A belt pulley behind a robot's arm housing must drive a strain wave reducer at its front, with cables passing through the middle. Taking the housing's rear face as zero, a 6805 bearing (25 x 37 x 7 mm) lies from 0 to 7 mm inside, in a wall bored 32 mm. The reducer's wave generator begins 344 mm inside, with a 25 mm press-fit bore 34 mm deep. The pulley clamps on 25 mm, from 2 to 28 mm behind the face. A 15.9 mm cable tube, which turns slowly with the forearm, runs through the shaft and is steadied by a 16 x 20 x 12 mm bush at the rear. Speed is 3,000 rpm, peak torque 1.1 N m, and a thrust of about 70 N reverses. The shop's lathe takes only short work. We need 24 a year.

The torque is tiny, so the form follows from the hole and the two seats. The shaft starts as S235 precision tube, 28.6 mm outside and 19.05 mm inside, which leaves 1.6 mm round the cable tube and 1.7 mm in the wall's 32 mm bore.

It is 405 mm long, too long for the lathe, so it is sawn and its end journals are milled, then ground to 25 mm with a k5 fit. The untouched tube between them forms two shoulders. The rear one stops the bearing's inner ring, and the pulley's hub shuts that in from behind through a 2 mm spacer, because a light press fit alone can't hold a reversing thrust. The front one sets the wave generator's place, so both shoulders are ground in one holding.

The front tip ends 2 mm short of the bore's floor, so the shoulder always seats first. A 20 mm reamed seat in the rear end takes the bush.

CAD program (build123d, mm):

```python
"""Hollow shaft. It lies along z, which is the robot's x and runs forward; the housing's rear face is at z = -88."""

from math import acos, cos, radians, sin, tan
from typing import NamedTuple
from build123d import *

PITCH = {3: 0.5, 4: 0.7, 5: 0.8, 6: 1, 8: 1.25, 10: 1.5, 12: 1.75, 14: 1.5, 16: 2, 18: 1, 25: 1.5}
TAP_DRILL = {3: 2.5, 4: 3.3, 5: 4.2, 6: 5, 8: 6.8, 10: 8.5, 12: 10.2, 14: 12.5, 16: 14, 18: 17, 25: 23.5}
K5 = 0.006


class Motor(NamedTuple):
    frame: int
    length: float
    flange: float
    pilot: float
    circle: float
    screw: int
    shaft: float
    shaft_l: float
    key: int
    centre: int  # the thread in the shaft's end
    kw: float  # lasting, at 3000 rpm; the short runs at an axis's top speed draw on the peak
    torque: float  # lasting, at low speed
    kg: float
    rpm: int = 6000  # at most


M180 = Motor(180, 270, 18, 114.3, 200, 12, 35, 65, 10, 12, 4.5, 28, 23, 4500)
M130 = Motor(130, 270, 12, 110, 145, 8, 22, 50, 6, 8, 1.5, 7.2, 10, 4500)
M110 = Motor(110, 215, 12, 95, 130, 8, 19, 45, 6, 6, 2, 7, 7.5)
M80 = Motor(80, 165, 8, 70, 90, 6, 16, 35, 5, 5, 1, 3.2, 3.6)
M60 = Motor(60, 118, 7, 50, 70, 5, 14, 30, 5, 5, 0.4, 1.3, 1.7)
M40 = Motor(40, 95, 5, 30, 46, 4, 8, 25, 3, 3, 0.1, 0.32, 0.6)


class Bolts(NamedTuple):
    circle: float
    m: int
    count: int

    @property
    def points(self):
        return ring(self.circle, self.count, 180 / self.count)


class Reducer(NamedTuple):
    """Along z from the back of the case's flange: spigot, flange, body, then the output hub's face at length."""
    kind: str
    ratio: int
    d: float
    pilot: float
    hub: float
    spigot: float
    flange: float
    body: float
    length: float
    case: Bolts
    out: Bolts
    through: bool  # the output's screws come through it from the input side
    input_d: float
    kg: float
    hollow: float = 0
    offset: float = 0  # of the input pinion, where a centre gear leaves the middle free


class Drive(NamedTuple):
    range: tuple
    speed: float
    rated: float
    motor: Motor
    gear: Reducer
    wall: float = 0  # from the motor's flange to the reducer


CYCLOIDAL, HOLLOW_CYCLOIDAL, STRAIN_WAVE = "cycloidal reducer", "hollow cycloidal reducer with centre gear and sealed centre tube", "strain wave reducer"
SIZE_160 = (160, 118, 104, 5, 20, 45, 65, Bolts(143, 8, 8), Bolts(76, 10, 8), False, 30, 6.5)
HEAVY_AXES = (
    Drive((-170, 170), 100, 4000, M180, Reducer(HOLLOW_CYCLOIDAL, 181, 510, 440, 410, 12, 45, 70, 115, Bolts(475, 16, 16), Bolts(350, 16, 12), True, 56, 130, 110, 143), 100),
    Drive((-65, 85), 90, 5000, M180, Reducer(CYCLOIDAL, 221, 385, 325, 300, 10, 45, 85, 125, Bolts(355, 16, 16), Bolts(240, 16, 12), False, 56, 57), 75),
    Drive((-180, 70), 90, 4500, M180, Reducer(CYCLOIDAL, 201, 320, 270, 245, 9, 35, 72, 110, Bolts(296, 12, 16), Bolts(190, 16, 10), False, 56, 40), 55),
    Drive((-300, 300), 170, 1020, M110, Reducer(CYCLOIDAL, 57, 250, 205, 185, 8, 25, 55, 85, Bolts(228, 10, 12), Bolts(140, 12, 8), True, 42, 20)),
    Drive((-120, 120), 120, 1050, M110, Reducer(CYCLOIDAL, 141, 190, 155, 135, 6, 23, 60, 80, Bolts(172, 8, 12), Bolts(104, 12, 10), True, 32, 12)),
    Drive((-360, 360), 190, 450, M110, Reducer(CYCLOIDAL, 81, *SIZE_160), 22))
SLIM_AXES = (
    Drive((-170, 170), 195, 500, M130, Reducer(HOLLOW_CYCLOIDAL, 91, 300, 256, 240, 8, 25, 42, 75, Bolts(279, 10, 12), Bolts(200, 12, 9), True, 32, 24, 60, 95), 90),
    Drive((-90, 150), 175, 800, M110, Reducer(CYCLOIDAL, 141, 222, 182, 164, 7, 24, 52, 85, Bolts(202, 10, 12), Bolts(120, 12, 8), False, 32, 14), 50),
    Drive((-180, 85), 180, 400, M80, Reducer(CYCLOIDAL, 153, *SIZE_160), 34),
    Drive((-180, 180), 360, 22, M60, Reducer(STRAIN_WAVE + " size 25, hollow", 50, 135, 108, 96, 4, 12, 32, 50, Bolts(122, 5, 8), Bolts(72, 6, 6), True, 38, 2.1, 24)),
    Drive((-135, 135), 360, 22, M60, Reducer(STRAIN_WAVE + " size 20", 80, 90, 70, 62, 3, 8, 27, 38, Bolts(81, 4, 8), Bolts(46, 5, 6), True, 18, 0.9)),
    Drive((-360, 360), 550, 10, M40, Reducer(STRAIN_WAVE + " size 17", 50, 78, 58, 50, 3, 8, 24, 36, Bolts(68, 4, 8), Bolts(34, 4, 4), True, 14, 0.6), 12))


class Stops(NamedTuple):
    """Lugs on the lower arm, and blocks with buffers that they meet two degrees past the range. Angles run from up toward forward."""
    lugs: tuple
    radii: tuple
    y: tuple
    width: float
    buffer: float
    rib: float  # the angle to which a rib runs on behind each block


class Coil(NamedTuple):
    """The lead of motor 6 crosses axis 5 as a flat ribbon, wound on edge like a clock spring, so that it bends and doesn't twist.

    It lies under the harness cover, between a drum that turns with the tilt housing and a cassette on the fork. Levels count from the cheek's face
    """
    lead: float  # its diameter where it is rolled up in its sleeve
    level: float  # at which it comes out of the drum's stem
    ribbon: tuple  # width, thickness
    floor: float
    drum: float
    cassette: float  # inside
    wall: float
    flat: float  # from the axis to the flat by which the drum's stem is driven
    relief: float  # the diameter to which the lug that drives it is cut back from the bearing
    tie: float  # the width of the cable ties


class Wrist(NamedTuple):
    """Its motors, belt, bearing and axle lie under the covers."""
    back: float  # from the wrist's centre to the forearm's flange
    neck: float
    spigot: float
    bolts: Bolts
    gap: float  # half of the room between the cheeks
    crotch: float
    height: float  # half of the body between them
    sides: tuple  # the faces under the covers
    covers: tuple  # their depths
    side: tuple  # circles round which the cheeks' outline runs
    cover_screws: tuple
    cover_m: int
    motor_x: float
    plate: tuple  # length, width, thickness, screw
    belt: tuple  # pitch, width, teeth on the motor and on the reducer, y of its middle
    barrel: float  # the tilt housing's diameter
    tail: float
    half: float
    mount: float  # x of the last reducer
    bearing: tuple
    axle: tuple  # flange, its thickness, seat, bore
    axle_bolts: Bolts
    coil: Coil


class Robot(NamedTuple):
    name: str
    axes: tuple
    shoulder: tuple  # axis 2 from the middle of the foot: forward, up
    arm: float
    rise: float  # axis 4 above axis 3
    forearm: float
    hand: float
    deck: float  # where the reducers are mounted: z of the first, y of the second and third, x of the fourth
    shoulder_y: float
    elbow_y: float
    nose: float
    motor_angle: float  # of the first motor on the turret
    back: float  # x of the base's and of the housing's rear face
    rear: float
    panel_z: float
    stop_pin: tuple  # radius, diameter, that of its buffer sleeve, lowest z, z of the ear
    stops: tuple
    cups: tuple  # at shoulder and elbow: hub wall, cup diameter, y of the cover
    cup_m: int
    wrist: Wrist
    payload: float


HEAVY = Robot(
    "Heavy", HEAVY_AXES, (320, 780), 1125, 200, 1142.5, 200, 185, 10, -100, 215, 102, -545, -290, 125, (288, 36, 48, 200, 258),
    (Stops((-20, 25), (212, 262), (-112, -62), 50, 50, 48), Stops((125, 125), (172, 216), (-205, -158), 36, 40, 55)),
    ((40, 280, -305), (36, 230, -335)), 6,
    Wrist(492.5, 222, 150, Bolts(198, 10, 8), 103, 210, 108, (-135, 168), (34, 52), ((0, 0, 122), (-330, 0, 104)),
          ((78, 78), (78, -78), (-160, 98), (-160, -98), (-405, 48), (-405, -48)), 6, -288, (176, 124, 9.53, 8), (8, 20, 24, 32, 197),
          170, 160, 98, 105, (40, 68, 15), (96, 10, 50, 26), Bolts(76, 8, 4), Coil(10, 25, (20, 3), 7.5, 108, 194, 3, 9, 58, 4.8)), 200)
SLIM = Robot(
    "Slim", SLIM_AXES, (150, 415), 690, 115, 765, 100, 120, 5, -72, 272, 190, -337, -88, 84, (174, 22, 30, 128, 180),
    (Stops((-30, -30), (122, 152), (-76, -42), 24, 30, 45), Stops((132, 132), (90, 116), (-132, -106), 22, 25, 48)),
    ((24, 148, -190), (20, 102, -205)), 4,
    Wrist(215, 118, 76, Bolts(104, 6, 6), 45, 100, 45, (-60, 70), (24, 35), ((0, 0, 57), (-160, 0, 47)),
          ((-66, 44), (-66, -44), (-199, 0)), 4, -142.5, (92, 66, 6.35, 5), (5, 10, 20, 20, 91),
          84, 70, 43, 48, (15, 24, 5), (46, 4, 20, 12), Bolts(35, 4, 4), Coil(6, 16.5, (14, 2), 4, 52, 98, 2, 4, 21, 2.5)), 10)
GEAR_W = 24
GEAR_X = -254
SHAFT_D = 25
SHAFT_BAR = 28.575
SHAFT_BORE = 19.05
SHAFT_GRIP = 34
SHAFT_TIP_GAP = 2
TUBE_BEARING = (25, 37, 7)
TUBE_BUSH = (16, 20, 12)
SLIM_4_BELT = (5, 10, 20, 28, -109)
ADD, CUT = Mode.ADD, Mode.SUBTRACT


def polar(r, angle):
    return r * cos(radians(angle)), r * sin(radians(angle))


def ring(d, count, start=0):
    return [polar(d / 2, start + 360 * k / count) for k in range(count)]


def on_z(x=0, y=0, z=0, angle=0):
    return Plane((x, y, z), (*polar(1, angle), 0), (0, 0, 1))


def flip(at):
    return Plane(at.origin, at.x_dir, -at.z_dir)


def outline(points, r=0):
    """A face through corners (x, y), or (x, y, radius) where a corner has a radius of its own."""
    spots, bends, edges = [Vector(*p[:2]) for p in points], [], []
    for k, b in enumerate(spots):
        radius = points[k][2] if len(points[k]) > 2 else r
        u, v = (spots[k - 1] - b).normalized(), (spots[(k + 1) % len(spots)] - b).normalized()
        half = acos(max(-1, min(1, u.dot(v)))) / 2
        bends.append((b + u * (radius / tan(half)), b + (u + v).normalized() * (radius / sin(half) - radius), b + v * (radius / tan(half))) if radius else (b,))
    for bend, following in zip(bends, bends[1:] + bends[:1]):
        if len(bend) == 3:
            edges.append(Edge.make_three_point_arc(*bend))
        if (following[0] - bend[-1]).length > 1e-6:
            edges.append(Edge.make_line(bend[-1], following[0]))
    return Face(Wire(edges))


def spun(at, points, mode=ADD):
    """Revolves the outline of (radius, z) about the plane's normal."""
    revolve(outline(points).moved(at.location * Plane.XZ.location), Axis(at.origin, at.z_dir), mode=mode)


def contour(steps, inside=False, edge=0.5, angle=45):
    """The (radius, z) line along turned steps (diameter, z0, z1), with its outer corners chamfered."""
    way, points = -1 if inside else 1, []
    for k, (d, z0, z1) in enumerate(steps):
        for z, other, inward in ((z0, k - 1, 1), (z1, k + 1, -1)):
            proud = not 0 <= other < len(steps) or way * (d - steps[other][0]) > 2 * edge
            points += [(d / 2 - way * edge, z), (d / 2, z + inward * edge / tan(radians(angle)))][::inward] if proud and d else [(d / 2, z)]
    return points


class Holes(NamedTuple):
    """Drilled, "tapped" or "reamed" holes, or "spot" faces; depth is that of the thread or of the full diameter."""
    at: Plane
    points: list
    d: float
    depth: float
    how: str = "drilled"

    @property
    def drill(self):
        return TAP_DRILL[self.d] if self.how == "tapped" else self.d - (0.2 if self.d <= 13 else 0.5) * (self.how == "reamed")

    @property
    def drill_depth(self):
        return self.depth + (2.5 * PITCH[self.d] if self.how == "tapped" else 0)

    def solids(self):
        r, core = self.d / 2, self.drill / 2
        steps = dict.fromkeys([(r, -self.depth), (core, -self.depth), (core, -self.drill_depth)])
        shape = outline([(0, 0), (r, 0), *steps, (0, -self.drill_depth - 0.6 * core * (self.how != "spot"))])
        hole = Solid.revolve(shape.moved(Plane.XZ.location), 360, Axis((0, 0, 0), (0, 0, 1)))
        return [hole.moved(self.at.location * Pos(x, y)) for x, y in self.points]


def machine(features):
    for feature in features:
        add(feature.solids(), mode=CUT)


def shaft_ends(r):
    """x of the ends of the shaft of axis 4."""
    floor = r.nose + SHAFT_GRIP - r.axes[3].gear.spigot - 12
    return GEAR_X - GEAR_W + 0.5 if r is HEAVY else SLIM_4_BELT[4] - 8, floor - SHAFT_TIP_GAP


def hollow_shaft_steps():
    """The pulley's hub shuts spacer and bearing in against the rear shoulder, and the wave generator is pressed up to the front one."""
    z0, z1 = shaft_ends(SLIM)
    rear, front = SLIM.rear + TUBE_BEARING[2], z1 + SHAFT_TIP_GAP - SHAFT_GRIP
    return [(SHAFT_D + K5, z0, rear), (SHAFT_BAR, rear, front), (SHAFT_D + K5, front, z1)]


HOLLOW_SHAFT = contour(hollow_shaft_steps(), edge=0.3, angle=15)
BUSH_SEAT = Holes(flip(on_z(z=shaft_ends(SLIM)[0])), [(0, 0)], TUBE_BUSH[1], TUBE_BUSH[2] + 1, "reamed")

with BuildPart() as shaft:
    spun(Plane.XY, HOLLOW_SHAFT + [(SHAFT_BORE / 2, z) for z in shaft_ends(SLIM)[::-1]])
    machine([BUSH_SEAT])

result = shaft.part
```
